Two upright walls carry the shelves, skin and cap of a delivery robot's cabinet. One piece should serve both sides, turned over about z = 551. Datum: robot's middle on the floor; doors toward -y.

- Inner face x = 200, z = 268 to 834; liners inside.
- Shelves and drive plates: M4 at y = -124 and 105, z = 280, 310, 540, 792, 822.
- Back plate: M4 at y = 148, z = 410 and 692.
- Plastic side panel outside, inner face x = 229: screws at (y, z) = (-95, 345), (-22, 480), (-95, 597), (22, 760). It grows up to 0.5 mm each way with heat; (-22, 480) is its fixed point.
- Trim screws: (15, 335), (115, 325).
- Lamp leads pass the front edge at x = 216, z = 534 on one side, 790 on the other.
- Load: 15 kg in the upper bay, and 100 N level at the cap.
- Keep it light: the robot is tall. 4,000 a year.

A tall robot wants little weight up here, so the wall is 1.9 mm 5052 aluminium, which bends well and needs no coating indoors. It weighs about 0.65 kg; the same sheet in steel would weigh about 1.9 kg.

Laser cutting makes every hole in one pass, and that allows one part for both sides. Each hole has a twin mirrored about z = 551, so the piece fits right or left when turned over. The twins cost only seconds of cutting.

The front edge bends outward into a flange that reaches x = 226. It stiffens the edge beside the door opening, where no back plate helps, and carries 9 mm holes for the lamp leads' grommets. Four large windows with R15 corners save weight.

The side panel's fixed point gets a round 4.5 mm hole. Its other screws lie in upright slots, 4.7 mm wide with 3 mm of travel, so the plastic can grow without buckling.

CAD program (FreeCAD, mm):

```python
"""Side frame. The right one; turned over, the left."""

import math
import FreeCAD as App
import Part
from FreeCAD import Vector

HALF = 232
MID_Z = 551  # the upper bay is the lower one turned over about this height
SILL_Z = 292  # lower edge of the door opening
SLOT_Z = 268
MOUTH_Y = -140
SHEET = 1.9
TIE_LONG = 30
FLOOR_Z = SLOT_Z + TIE_LONG + SHEET
FRAME_X, FRAME_END, BACK_PLATE_Y = 200, 155, 158
LIP_HOLE = 12
SHELF_SCREWS_Y = (-124, 105)
BACK_SCREWS_Z = (410, 692)
PANEL_BOSSES, TRIM_BOSSES = ((-95, 345), (-22, 480), (-95, 597), (22, 760)), ((15, 335), (115, 325))
PANEL_DATUM, PANEL_SLOT = PANEL_BOSSES[1], 3  # one round hole places a side panel; its other screws lie in upright slots
TRUNK_AT = (216, -128)
LAMP_LEADS_Z = (534, 790)
LAMP_GROMMET_D = 9


def over(z):
    """The height in the upper bay that answers to z in the lower."""
    return 2 * MID_Z - z


def rectangle(y0, y1, z0, z1, r):
    """A block as thick as the side sheet, with corners of radius r."""
    block = Part.makeBox(SHEET, y1 - y0, z1 - z0, Vector(FRAME_X, y0, z0))
    return block.makeFillet(r, [e for e in block.Edges if e.BoundBox.XLength > SHEET / 2])


def slot(y, z, long, d):
    """An upright slot through the side sheet, long between its centres."""
    r, h = d / 2, long / 2
    a, b = Vector(FRAME_X, y - r, z - h), Vector(FRAME_X, y + r, z - h)
    c, e = Vector(FRAME_X, y + r, z + h), Vector(FRAME_X, y - r, z + h)
    wire = Part.Wire([
        Part.Arc(a, Vector(FRAME_X, y, z - h - r), b).toShape(),
        Part.LineSegment(b, c).toShape(),
        Part.Arc(c, Vector(FRAME_X, y, z + h + r), e).toShape(),
        Part.LineSegment(e, a).toShape(),
    ])
    return Part.Face(wire).extrude(Vector(SHEET, 0, 0))


def lip(y, z0, z1, high, t=SHEET, corner=3, r=SHEET):
    """A bend and its leg. It leaves the sheet's front edge at y, going forward, and turns outward."""
    def at(u, v):
        return Vector(FRAME_X + u, y - v, z0)

    bend = r + t
    c = math.cos(math.radians(45))
    wire = Part.Wire([
        Part.LineSegment(at(0, 0), at(t, 0)).toShape(),
        Part.Arc(at(t, 0), at(bend - r * c, r * c), at(bend, r)).toShape(),
        Part.LineSegment(at(bend, r), at(high, r)).toShape(),
        Part.LineSegment(at(high, r), at(high, bend)).toShape(),
        Part.LineSegment(at(high, bend), at(bend, bend)).toShape(),
        Part.Arc(at(bend, bend), at(bend - bend * c, bend * c), at(0, 0)).toShape(),
    ])
    leg = Part.Face(wire).extrude(Vector(0, 0, z1 - z0))
    corners = [e for e in leg.Edges
               if abs(e.CenterOfMass.x - FRAME_X - high) < 0.01 and e.BoundBox.YLength > t / 2]
    return leg.makeFillet(corner, corners)


FRAME_SCREWS_Z = (SLOT_Z + LIP_HOLE, FLOOR_Z - SHEET + LIP_HOLE, MID_Z + SHEET / 2 - LIP_HOLE)
BACK_SCREWS_Y = BACK_PLATE_Y + SHEET - LIP_HOLE

front = MOUTH_Y + SHEET


def turnable(places):
    return [(y, h) for y, z in places for h in (z, over(z))]


plate = rectangle(front, FRAME_END, SLOT_Z, over(SLOT_Z), 3)

screws = [(y, z) for y in SHELF_SCREWS_Y for z in FRAME_SCREWS_Z]
screws += [(BACK_SCREWS_Y, BACK_SCREWS_Z[0]), PANEL_DATUM, *TRIM_BOSSES]
openings = [Part.makeCylinder(2.25, SHEET, Vector(FRAME_X, y, z), Vector(1, 0, 0)) for y, z in turnable(screws)]
openings += [slot(y, z, PANEL_SLOT, 4.7) for y, z in turnable([at for at in PANEL_BOSSES if at != PANEL_DATUM])]
for y, z, width, height in ((66, 440, 116, 150), (-78, 425, 76, 116)):
    for h in (z, over(z)):
        openings.append(rectangle(y - width / 2, y + width / 2, h - height / 2, h + height / 2, 15))
plate = plate.cut(openings)

part = plate.fuse(lip(front, SILL_Z - 6, over(SILL_Z - 6), HALF - FRAME_X - 6))
part = part.cut([
    Part.makeCylinder(LAMP_GROMMET_D / 2, 5, Vector(x, MOUTH_Y + 1, z), Vector(0, -1, 0))
    for x, z in turnable([(TRUNK_AT[0], z) for z in LAMP_LEADS_Z])
])

result = part.removeSplitter()
Part.show(result)
```
